On the front of a rack power unit, a two-digit ammeter and two status lamps show through openings in a painted steel wall. This part covers and finishes that area.

From the middle of the area, in mm, x right and z up:

- Digit opening 26.2 x 20.2 at (-4.5, 0); the digits' face is level with the wall.
- Lamp opening 5.6 x 10.8 at (14.8, -5). The lamp block in it, 4.4 x 9.6, is level with the wall, but its lamps stand 2.5 out.
- Two fastener ends, 4.2 across, show in the wall at (±27.5, 0) and should be hidden.
- Flat wall is free to x ±34 and z ±17.
- The digits must be readable, and dust kept off them.
- Indoors, up to 40 °C, wiped now and then.
- Quantity: 4,000 a year, with no budget for moulds.

A self-adhesive clear polycarbonate film, 0.25 mm thick and printed on its back, does this without a mould or a fastener. It is screen-printed, then cut on a steel-rule die.

At 63 x 32 it runs 1.9 mm past the fastener ends and stays within the flat wall. Its corners have a radius of 0.5. Clear all over, it would let both 4.2 mm ends show through, so its back has an opaque print in the wall's colour, left clear only over the digits, 25 x 19 at (-4.5, 0). Behind the film, the print isn't worn by wiping.

The film is unbroken over the digits, so it seals their opening against dust while they show through. The lamps stand out further than the film is thick, so they need a window: 4.8 x 10, which leaves 0.2 round the lamp block and still laps the edge of the steel opening by 0.4 on every side. One window for both lamps is easier to cut than two small holes with a thin web between them.

CAD program (CadQuery, mm):

```python
"""Overlay. A clear film, unbroken over the digits; the lamps stand through it.

Drawn flat, as seen from the front: y here is the wall's z, and z points out of the wall.
The opaque print on its back isn't drawn: it leaves only 25 x 19 at (-4.5, 0) clear, over the digits.
"""

import cadquery as cq

PLAY = 0.4
OVERLAY = (63, 32)
OVERLAY_T = 0.25
LAMPS_AT = (14.8, -5)
LAMPS = (4.4, 9.6)
LAMP_WINDOW = [size + PLAY for size in LAMPS]

result = (
    cq.Workplane("XY")
    .box(*OVERLAY, OVERLAY_T, centered=(True, True, False))
    .edges("|Z")
    .fillet(0.5)
    .cut(
        cq.Workplane("XY")
        .center(*LAMPS_AT)
        .rect(*LAMP_WINDOW)
        .extrude(OVERLAY_T)
    )
)
```
